A robot's foot stands on this plate, which travels as a drawer. Datum: foot centre; x rearward, millimetres.

- Below: two rails, 34 wide, x −250 to 650, y ±65; M8 every 80 from x −240.
- Foot: four M8 on Ø132 at 45°; 8 mm pins at 110° and 290°.
- Ribs on top, y ±92.5: M6 from below, x −5, 15, 315, 615, 635.
- Drive hangers below, x −239, 463, 517: M5 at y ±22.5, 5 mm pins at ±10.5. The last, 58 wide, reaches 5 into the plate, and its servo (to x 628) 4.5; the servo's cable, Ø7, leaves upward at x 590, then towards +y.
- Guards below: M3 at y ±34, x −208.5 to 431.5 every 160, 482, 502.
- Plug Ø28, axis 9.5 above, x 416–490, and its mate to x 544; from there the arm's lead, Ø9, turns towards +y and leaves under the rib, beside the servo's cable. M4 clips (315, 11.5), (532, 14).
- +y edge: M4, 7 above underside, x 286, 297, 411, 531.
- Grease access to the ball screw: x −115; the nut's bracket passes there, 0.5 below the plate.
- Bending 300 N m; 1,000 yearly.

The plate moves with the arm, so it is aluminium 6061-T6, 900 × 200 × 15 mm. The steel rails below and the ribs above stiffen it against the 300 N m.

The two rails must be parallel, or the drawer binds. Each lies against a ledge, 10 mm wide and 3 mm high, along its inner side. Seats, ledges and the drive's pin holes are milled in one set-up, so that rails and screw share one direction. Where the foot's screws meet a ledge, it is spotted away.

The servo and its bracket sink into a pocket 5 mm deep. A channel, 33 mm wide and cut 11 mm deep from above, breaks into that pocket and lets the servo's cable and the arm's lead out under the rib, through the +y edge, where it flares. The plug lies in a cradle 4.5 mm deep, because its radius exceeds its axis height by that much.

The drive's screws sit in counterbores on top, and the ribs' screws in counterbores below.

The grease hole is plain and 7 mm wide, so that it can stay open. The nut's bracket sweeps past 15.5 mm behind its mouth: 15 mm of plate and a gap of 0.5 mm. ISO 13857 asks for 5 mm behind a round opening of up to 8 mm, but for 20 mm behind one of 9 mm, which would fall 4.5 mm short. A counterbore would let a fingertip in and bring the bracket nearer still. A grease gun's needle nozzle passes the hole and reaches into the bracket's path, so the screw is greased only with the drive switched off.

CAD program (CadQuery, mm):

```python
"""Slide plate. The origin lies under the foot's centre, on the plate's underside; Z points up."""

import math
import cadquery as cq

PLATE_T = 15
GUSSET_H = 57
SHELF_TOP = GUSSET_H + PLATE_T
CORNER = 10
HOOD_H = 38
SHELF_STOCK = 1
GUIDE_H, RAIL_Y = 48, 65
RAIL_HALF = [(17, 0), (17, 8), (12.5, 12.5), (12.5, 17), (17, 21), (17, 24.5), (13, 29)]
RAIL_PITCH = 80
RAIL_HOLES = 12
STROKE = 600
SLIDE_X0, SLIDE_L, SLIDE_W = -250, 900, 200
SLIDE_X1 = SLIDE_X0 + SLIDE_L
SLIDE_UNDER = SHELF_TOP + GUIDE_H
RIB_L = 670
RIB_X, RIB_Y = SLIDE_X1 - RIB_L / 2, (SLIDE_W - PLATE_T) / 2
RIB_SCREWS = (-320, -300, 0, 300, 320)
CRADLE_X, CRADLE_L, CRADLE_W, CRADLE_R = 410, 100, 30, 7  # room for the plug and its mate
LEDGE_Y, LEDGE_W, LEDGE_H, LEDGE_SPOT = RAIL_Y - RAIL_HALF[0][0], 10, 3, 10  # each rail lies against a ledge, which is spotted away at the base's bolts
GREASE_HOLE_X, GREASE_HOLE_D = -115, 7  # the ball screw is greased through this hole; if it were wider than 8, ISO 13857 would ask for 20 to the nut's bracket, which passes at 15.5
DRIVE_W = 58
DRIVE_BOLT_Y = 22.5
DRIVE_THREAD = 12
DRIVE_DOWEL_D, DRIVE_DOWEL_L, DRIVE_DOWEL_Y = 5, 10, (-10.5, 10.5)
BUFFER_L = 25
OVERTRAVEL = 4
END_BLOCK_X = -230
END_BLOCK_T = 18
FIXED_BLOCK_T = 20
NUT_X = END_BLOCK_X + BUFFER_L + OVERTRAVEL + STROKE
NUT_BRACKET_T = 25
FIXED_BLOCK_X = NUT_X + NUT_BRACKET_T + OVERTRAVEL + BUFFER_L
LOCK_THREAD = 8
COUPLING_X = FIXED_BLOCK_X + FIXED_BLOCK_T + LOCK_THREAD + 1
COUPLING_L = 26
MOTOR_BRACKET_T = 12
SERVO_SUNK = 5
POCKET_CORNER = 7
SERVO_X = COUPLING_X + COUPLING_L + 3 + MOTOR_BRACKET_T
SERVO_L = 105
TROUGH_PLAY = 0.5
TROUGH_SCREW_Y = 34
TROUGH_THREAD = 7
SCREW_GUARD = dict(start=END_BLOCK_X + TROUGH_PLAY, end=FIXED_BLOCK_X - TROUGH_PLAY, screws=5, pitch=160)
COUPLING_GUARD = dict(start=FIXED_BLOCK_X + FIXED_BLOCK_T + TROUGH_PLAY, end=SERVO_X - MOTOR_BRACKET_T - TROUGH_PLAY, screws=2, pitch=20)
CLIP_REACH = 6
COUPLER_D = 16
COUPLER_CLIP_X = 532
CHANNEL_X, CHANNEL_Y, CHANNEL_FLARE, CHANNEL_DEPTH = (575, 608), -15, 30, 11
TIE_MOUNT_X = (520, 400)
TIE_MOUNT_PITCH = 11
CHAIN_X = 275
CHAIN_OUTSIDE = (23, 28)
TRAY_Z = SHELF_TOP + SHELF_STOCK + HOOD_H
TRAY_T = 2
CHAIN_Z = TRAY_Z + TRAY_T + CHAIN_OUTSIDE[1] / 2
BASE_PCD = 132
BASE_BOLT_ANGLES = (45, 135, 225, 315)
DOWEL_D = 8
DOWEL_L = 16
DOWEL_ANGLES = (110, 290)
CABLE_D = 11
CABLE_Z = 9.5
PLUG_D = 28
METRIC = {2: (0.4, 2.4, 3.8, 1.5, 4.5), 2.5: (0.45, 2.9, 4.5, 2, 5), 3: (0.5, 3.4, 5.5, 2.5, 6), 4: (0.7, 4.5, 7, 3, 8),
          5: (0.8, 5.5, 8.5, 4, 10), 6: (1, 6.6, 10, 5, 11), 8: (1.25, 9, 13, 6, 14)}
PITCH, CLEAR, COUNTERBORE = ({d: row[i] for d, row in METRIC.items()} for i in (0, 1, 4))
HEAD_SUNK, DRILL_PAST = 0.5, 2  # heads lie so far under the face; drills go so many pitches past the thread


def tan(degrees):
    return math.tan(math.radians(degrees))


def polar(r, degrees):
    return (r * math.cos(math.radians(degrees)), r * math.sin(math.radians(degrees)))


def turned(points):
    """The solid of a profile (r, z) about Z."""
    return cq.Workplane("XZ").polyline(points).close().revolve(360, (0, 0, 0), (0, 1, 0)).val()


def tap_drill(d):
    return round(d - PITCH[d] + 0.001, 1) if d > 3 else d - PITCH[d]


def tapped(d, depth):
    """A blind tapped hole down from z = 0, with the drilled hole under the thread."""
    core, floor = tap_drill(d) / 2, depth + DRILL_PAST * PITCH[d]
    return turned([(0, 0), (d / 2, 0), (d / 2, -depth), (core, -depth), (core, -floor), (0, -floor - core / tan(59))])


def rail_holes():
    return [SLIDE_X0 + SLIDE_L / 2 + (k - (RAIL_HOLES - 1) / 2) * RAIL_PITCH for k in range(RAIL_HOLES)]


def hanger_xs():
    """Where the two bearing blocks and the motor's bracket hang under the plate."""
    return END_BLOCK_X - END_BLOCK_T / 2, FIXED_BLOCK_X + FIXED_BLOCK_T / 2, SERVO_X - MOTOR_BRACKET_T / 2


def drive_bolts():
    return [(x, side * DRIVE_BOLT_Y) for x in hanger_xs() for side in (-1, 1)]


def drive_dowels():
    return [(x, y, z) for x, z in zip(hanger_xs(), (0, 0, SERVO_SUNK)) for y in DRIVE_DOWEL_Y]


def guard_screws():
    return [((g["start"] + g["end"]) / 2 + x, side * y) for g in (SCREW_GUARD, COUPLING_GUARD) for side in (1, -1) for x, y in trough_holes(g)]


def edge_screws():
    """In the plate's +y edge: for the cables' tie mounts and the moving end of their chain."""
    return [screw for x in TIE_MOUNT_X for screw in mount_screws(x, 1)] + mount_screws(CHAIN_X, 2)


def channel_points():
    """From the servo's outlet out through the +y edge."""
    (x0, x1), edge = CHANNEL_X, SLIDE_W / 2
    return [(x0 - CHANNEL_FLARE - CORNER, edge + CORNER), (x0, edge - CHANNEL_FLARE), (x0, CHANNEL_Y), (x1, CHANNEL_Y), (x1, edge + CORNER)]


def rib_bolts():
    return [(RIB_X + x, side * RIB_Y) for side in (-1, 1) for x in RIB_SCREWS]


def rail_bolts():
    return [(x, side * RAIL_Y) for side in (-1, 1) for x in rail_holes()]


def slide_plate_points():
    y = SLIDE_W / 2
    return [(SLIDE_X0 + CORNER, -y), (SLIDE_X1, -y), (SLIDE_X1, y), (SLIDE_X0 + CORNER, y), (SLIDE_X0, y - CORNER), (SLIDE_X0, CORNER - y)]


def slide_clip_holes():
    return [(x, d / 2 + CLIP_REACH) for x, d in ((RIB_X, CABLE_D), (COUPLER_CLIP_X, COUPLER_D))]


def trough_holes(g):
    return [((k - (g["screws"] - 1) / 2) * g["pitch"], TROUGH_SCREW_Y) for k in range(g["screws"])]


def mount_screws(x, count):
    return [(x + (k + 1) * TIE_MOUNT_PITCH, 0) for k in range(count)]


base_bolts = [polar(BASE_PCD / 2, a) for a in BASE_BOLT_ANGLES]
top = cq.Workplane("XY", origin=(0, 0, PLATE_T))
underside = cq.Workplane(cq.Plane((0, 0, 0), (1, 0, 0), (0, 0, -1)))
edge = cq.Workplane(cq.Plane((0, SLIDE_W / 2, CHAIN_Z - SLIDE_UNDER), (1, 0, 0), (0, 1, 0)))
guard_thread = tapped(3, TROUGH_THREAD)
edge_thread = tapped(4, DRIVE_THREAD)

ledges = (
    cq.Workplane("XY", origin=(SLIDE_X0 + SLIDE_L / 2, 0, 0))
    .rarray(1, 2 * LEDGE_Y - LEDGE_W, 1, 2)
    .rect(SLIDE_L, LEDGE_W)
    .extrude(-LEDGE_H)
    .cut(cq.Workplane("XY").pushPoints(base_bolts).circle(LEDGE_SPOT / 2).extrude(-LEDGE_H))
)

dowel_holes = (
    cq.Workplane("XY")
    .pushPoints(drive_dowels())
    .cylinder(DRIVE_DOWEL_L / 2, DRIVE_DOWEL_D / 2, centered=(True, True, False))
)

servo_pocket = (
    cq.Workplane("XY", origin=(SERVO_X + (SERVO_L - MOTOR_BRACKET_T) / 2, 0, 0))
    .box(SERVO_L + MOTOR_BRACKET_T + 2 * POCKET_CORNER, DRIVE_W + 2, SERVO_SUNK, centered=(True, True, False))
    .edges("|Z")
    .fillet(POCKET_CORNER)
)

channel = (
    cq.Workplane("XY", origin=(0, 0, PLATE_T))
    .polyline(channel_points())
    .close()
    .extrude(-CHANNEL_DEPTH)
    .edges("|Z")
    .edges(cq.selectors.NearestToPointSelector((CHANNEL_X[0], SLIDE_W / 2 - CHANNEL_FLARE, PLATE_T - CHANNEL_DEPTH / 2)))
    .fillet(CHANNEL_FLARE)
    .edges("|Z")
    .edges("<Y")
    .fillet(POCKET_CORNER)
)

cradle_depth = PLUG_D / 2 - CABLE_Z
cradle = (
    cq.Workplane("XY", origin=(CRADLE_X + CRADLE_L / 2, 0, PLATE_T - cradle_depth))
    .box(CRADLE_L, CRADLE_W, cradle_depth, centered=(True, True, False))
    .edges("|Z")
    .fillet(CRADLE_R)
)

result = (
    cq.Workplane("XY")
    .polyline(slide_plate_points())
    .close()
    .extrude(PLATE_T)
    .union(ledges)
    .copyWorkplane(top)
    .pushPoints(rail_bolts() + base_bolts)
    .hole(8)
    .pushPoints([polar(BASE_PCD / 2, a) for a in DOWEL_ANGLES])
    .hole(DOWEL_D, DOWEL_L / 2)
    .pushPoints(drive_bolts())
    .cboreHole(CLEAR[5], COUNTERBORE[5], 5 + HEAD_SUNK)
    .pushPoints([(GREASE_HOLE_X, 0)])
    .hole(GREASE_HOLE_D)
    .pushPoints(slide_clip_holes())
    .hole(4)
    .copyWorkplane(underside)
    .pushPoints(rib_bolts())
    .cboreHole(CLEAR[6], COUNTERBORE[6], 6 + HEAD_SUNK)
    .pushPoints(guard_screws())
    .cutEach(lambda loc: guard_thread.moved(loc), True)
    .copyWorkplane(edge)
    .pushPoints(edge_screws())
    .cutEach(lambda loc: edge_thread.moved(loc), True)
    .cut(dowel_holes)
    .cut(servo_pocket)
    .cut(channel)
    .cut(cradle)
)
```
